A thumb closes one half of these office scissors through this handle, pressing with up to 150 N some 72 mm behind the pivot. The datum is the pivot centre, y to the tips and z to the front. The steel tang to be held lies at z = -2 to 0, runs back to (-35, -43) and (-18, -47) and has 4 mm holes at (-7, -19.5) and (-19.5, -34). A TPE lining is 29.2 mm across at its waist, centred at (-38, -68.3), and spreads to ovals of about 45 x 39 mm at z = 7.5 and 45 x 32 mm at z = -5.5. A cap with an 18.5 mm flange and 14.3 mm over its skirt ribs closes the pivot from behind. Near the pivot the other half moves in front of z = 0. Further back its shoulder reaches behind that plane too, on the +x side of a line from (8, -9.1) to (-9.6, -39.5) when shut. Behind the shoulder its finger loop leans out toward this handle, as far as (-14.5, -57, -4.1), (-17.2, -70, -6.3) and (-18, -84, -6.5) when shut. Its lug stands at x = -9.8 to -9.4, y = -30 to -35.5 when shut, and its blade's back lies through (-10.9, -11.1) and (-18.1, -12.3) at 100 degrees, where travel must end. Yearly need: 500,000.

I mould this in glass-filled PP round the tang, whose holes fill and lock it on. Near the pivot the handle keeps behind z = -0.25, so that it never rubs on the other half.

Beside the other shank it steps up to full depth, and that step does two jobs. Its long face meets the lug when the scissors shut, and its nose meets the other blade's back at 100 degrees.

The rim flares up from the shank to z = 7.5 to carry the wide mouth of the lining. The hole is waisted at 29.2 mm, which keys the lining in. On the shank side the seat is cored up to 4.3 mm deeper, to thin a heavy lump of plastic. Even so, the wall runs from a thick shank to a thin rim, which I accept.

The 23.4 mm boss has a 14 mm bore for the cap's ribs and an 18.7 mm recess, 0.8 mm deep, in which the flange sits free.

The model, in CadQuery:

```python
"""Thumb handle."""

import cadquery as cq
from math import cos, hypot, radians, sin

blade_length = 120
blade_t = 2
spine_x = -9
rear_spine = [(8.5, 0), (2.5, 58)]
rear_edge = [(-8.5, 0), (-7.8, blade_length)]
rear_tang = [(-8.5, -7, 10), (-9.5, -15, 10), (-38, -45, 1.5), (-25, -41.5, 12), (-17.5, -48.5, 1.5), (-13.5, -37.5, 20), (7, -5.5, 10)]
rear_outline = [(*rear_spine[0], 10), (*rear_spine[1], 200), (-4.8, blade_length, 1.2), (*rear_edge[1], 1.2), *rear_tang]
key_d = 4
rear_keys = [(-7, -19.5), (-19.5, -34)]
opening = 100  # the nose of each handle's shoulder meets the other blade's spine
boss_d, boss_r, boss_draft = 23.4, 0.7, 0.2
face_z = 5.5  # outer face of each boss and shank
gap = 0.25  # the plastic stands back from the shear plane
cap_d = 18.5
cap_play = 0.1
recess_z = face_z - 0.8
bore_d = 14
thumb_rows = [
    ((2, 6), 62, (1.5, 4)),
    ((-7.5, 3), 69, (-6, 2)),
    ((-11.5, -7.5), 77, (-9.7, -8)),
    ((-18.5, -18), 86, (-17, -19.3)),
    ((-28.5, -29), 97, (-27, -30.3)),
    ((-39, -41.3), 111, (-37.5, -42.5)),
    ((-49, -53), 128, (-47.8, -54)),
    ((-56, -63.5), 150, (-53.8, -63.5)),
    ((-58, -75), 178, (-55.3, -73.5)),
    ((-54.7, -86.5), 211, (-52, -82)),
    ((-46.5, -95.5), 244, (-45.3, -86.5)),
    ((-35, -99.2), 275, (-36.5, -86.5)),
    ((-24, -95.7), 303, (-28, -82.2)),
    ((-17, -85.5), 333, (-22, -76)),
    ((-15.4, -73.5), 3, (-18, -68)),
    ((-16.2, -61.5), 24, (-17, -59.5)),
    ((-14.8, -49.5), 37, (-16.5, -49)),
    ((-9.3, -37.5), 45, (-11.2, -36.5)),
    ((-1.2, -23.5), 50, (-2.8, -22.5)),
    ((6.5, -10), 54, (5, -9.2)),
    ((9, 0), 58, (7, -0.5)),
]
thumb_shoulder_end, thumb_nose_reach = (-9, -42), 12.7  # the shoulder beside the finger shank, and where its flat nose meets the front spine as a stop
thumb_rim_w, thumb_flare, thumb_blend = 0.5, 4, 15  # the rim flares up from the shank, and blends into the sides
thumb_rim_z = 7.5
thumb_mouth = (-36.9, -75.7, 22.5, 19.6, 107)
thumb_exit = (-35.7, -65, 22.7, 15.9, 57)
thumb_seat = (-38, -68.3, 14.6, 14.6, 0)  # waist of the hard loop
round_h, round_w = 2.6, 2  # greatest rounding at the widest line, and at a face
liner_step, seat_land = 1.2, 0.7  # the step that a liner ends at, half the seat's waist
coring, coring_y = 4.3, (-82, -56)  # the thumb seat deepens under its shank
twist_y = -43  # behind this the loops slant to suit a right hand
clear = 20  # beyond both shanks


def ease(y, start, end):
    t = min(max((y - start) / (end - start), 0), 1)
    return t * t * (3 - 2 * t)


def thumb_widest_z(x, y):
    return -gap + 5 * ease(y, twist_y, -95)


def thumb_waist_z(x, y):
    return 16.5 + 0.23 * y


def ring(points, z):
    """Points round an outline, at a height or on a surface."""
    return [cq.Vector(x, y, z(x, y) if callable(z) else z) for x, y in points]


def oval(x, y, long, short, slant, bearings=range(0, 360, 24)):
    radii = [long * short / hypot(short * cos(radians(b - slant)), long * sin(radians(b - slant))) for b in bearings]
    return [(x + r * cos(radians(b)), y + r * sin(radians(b))) for r, b in zip(radii, bearings)]


def grown(points, by):
    """The anticlockwise outline, moved outward."""
    flat = [cq.Vector(p.x, p.y, 0) for p in points]
    return [p + (flat[(i + 1) % len(flat)] - flat[i - 1]).normalized().cross(cq.Vector(0, 0, by)) for i, p in enumerate(flat)]


def lifted(points, by):
    return [p + cq.Vector(0, 0, by) for p in points]


def raised(start, end, share):
    """The first ring, moved a share of the way to the heights of the second."""
    return [cq.Vector(p.x, p.y, p.z + (q.z - p.z) * share) for p, q in zip(start, end)]


def toward(start, end, share=0.6, most=clear):
    """The first ring, moved a share of the way to the second."""
    return [p + (q - p) * min(share, most / (q - p).Length) for p, q in zip(start, end)]


def rounding(middle, face):
    """Guide rings that run almost level into a face."""
    return [toward(face, raised(middle, face, 0.95), most=round_w), face]


def closed(points):
    return cq.Edge.makeSpline(points, periodic=True, parameters=list(range(len(points) + 1)))


def skin(back, middle, front, steps=24):
    """A smooth solid with flat ends. Its wall is upright at the middle ring and follows the guide rings on each side."""
    rise = [min(round_h, 0.6 * (p.z - b.z), 0.6 * (f.z - p.z)) for b, p, f in zip(back[-1], middle, front[-1])]
    around = [k / 4 for k in range(4 * len(middle) + 1)]
    along = [k / steps for k in range(steps + 1)]
    halves = []
    for guides, side in (back, -1), (front, 1):
        upright = [p + cq.Vector(0, 0, side * h) for p, h in zip(middle, rise)]
        curves = [closed(guide).positions(around, mode="parameter") for guide in (middle, upright, *guides)]
        ribs = [cq.Edge.makeBezier(list(poles)).positions(along, mode="parameter") for poles in zip(*curves)]
        halves.append([list(row) for row in zip(*ribs)])
    wall = cq.Face.makeSplineApprox(halves[0][:0:-1] + halves[1], tol=0.02, minDeg=3)
    ends = [cq.Face.makeFromWires(cq.Wire.assembleEdges([rim])) for rim in wall.Edges() if rim.IsClosed()]
    return cq.Solid.makeSolid(cq.Shell.makeShell([wall, *ends])).fix()


def make_rear_blade():
    """The blade on the lower side of the shear plane."""
    corners = [corner[:2] for corner in rear_outline]
    blank = cq.Sketch().polygon([*corners, corners[0]])
    for x, y, r in rear_outline:
        blank = blank.reset().vertices(cq.selectors.NearestToPointSelector((x, y, 0))).fillet(r)
    return cq.Workplane("XY").placeSketch(blank.reset()).extrude(-blade_t).pushPoints(rear_keys).hole(key_d)


def boss():
    r = boss_d / 2
    return (
        cq.Workplane("XZ")
        .moveTo(r - boss_r, -face_z)
        .lineTo(0, -face_z)
        .lineTo(0, -gap)
        .lineTo(r, -gap)
        .lineTo(r - boss_draft, -(face_z - boss_r + boss_draft))
        .radiusArc((r - boss_r, -face_z), boss_r)
        .close()
        .revolve(360, (0, 0, 0), (0, 1, 0))
    )


def cap_seat():
    """Bore and recess in a boss."""
    recess = cq.Workplane("XY", origin=(0, 0, -recess_z)).circle(cap_d / 2 + cap_play).extrude(-face_z)
    return cq.Workplane("XY").circle(bore_d / 2).extrude(-face_z).union(recess)


def nose(x, reach, angle):
    """Inner and outer end of a shoulder's nose: the other blade's spine, as it lies when the scissors are wide open."""
    c, s = cos(radians(angle)), sin(radians(angle))
    return [(x * c - t * s, x * s + t * c) for t in (reach, clear)]


thumb_nose = nose(spine_x, thumb_nose_reach, opening)


def thumb_form():
    """Outer shape of the thumb handle with its liner, before the loop is opened."""
    widest, bearings, back = zip(*thumb_rows)
    x, y, long, short, slant = thumb_mouth
    rim = ring(oval(x, y, long + thumb_rim_w, short + thumb_rim_w, slant, bearings), thumb_rim_z)
    widest, back = ring(widest, thumb_widest_z), ring(back, -face_z)
    edge, lip = raised(widest, rim, 0.48), rounding(widest, rim)[0]
    on_shank = [min(1, (r - p).Length / thumb_blend) for p, r in zip(edge, rim)]
    crown = [p + (q - cq.Vector(p.x, p.y, 0)) * k for p, q, k in zip(edge, grown(edge, -round_w), on_shank)]
    foot = [p + (q - p) * k ** 0.5 for p, q, k in zip(lip, toward(raised(rim, widest, 0.55), edge, most=thumb_flare), on_shank)]
    finger_room = (  # room for the finger shank
        cq.Workplane("XY", origin=(0, 0, -gap))
        .polyline([*thumb_nose[::-1], thumb_shoulder_end, (clear, thumb_shoulder_end[1]), (clear, clear), (-clear, clear)])
        .close()
        .extrude(clear / 2, taper=-1)
    )
    return (
        cq.Workplane(obj=skin(rounding(widest, back), widest, [crown, crown, foot, foot, lip, rim]))
        .cut(finger_room)
        .union(boss())
        .cut(cap_seat())
    )


def seat():
    """The waisted hole in a hard loop that keys its liner in."""
    back = ring(oval(*thumb_exit), -face_z)
    waist = ring(oval(*thumb_seat), thumb_waist_z)
    front = ring(oval(*thumb_mouth), thumb_rim_z)
    under, over, lip = lifted(waist, -seat_land), lifted(waist, seat_land), lifted(front, -liner_step)
    floor = [cq.Vector(q.x, q.y, min(p.z + liner_step + coring * ease(p.y, *coring_y), u.z - 0.3)) for p, q, u in zip(back, grown(back, -0.15), under)]
    bowl = toward(raised(over, lip, 0.2), raised(lip, over, 0.8), 0.5)
    rings = (lifted(back, -1), floor, under, over, bowl, lip, lifted(front, 1))
    return cq.Workplane(obj=cq.Solid.makeLoft([cq.Wire.assembleEdges([closed(points)]) for points in rings], True))


result = thumb_form().cut(seat()).cut(make_rear_blade())
```
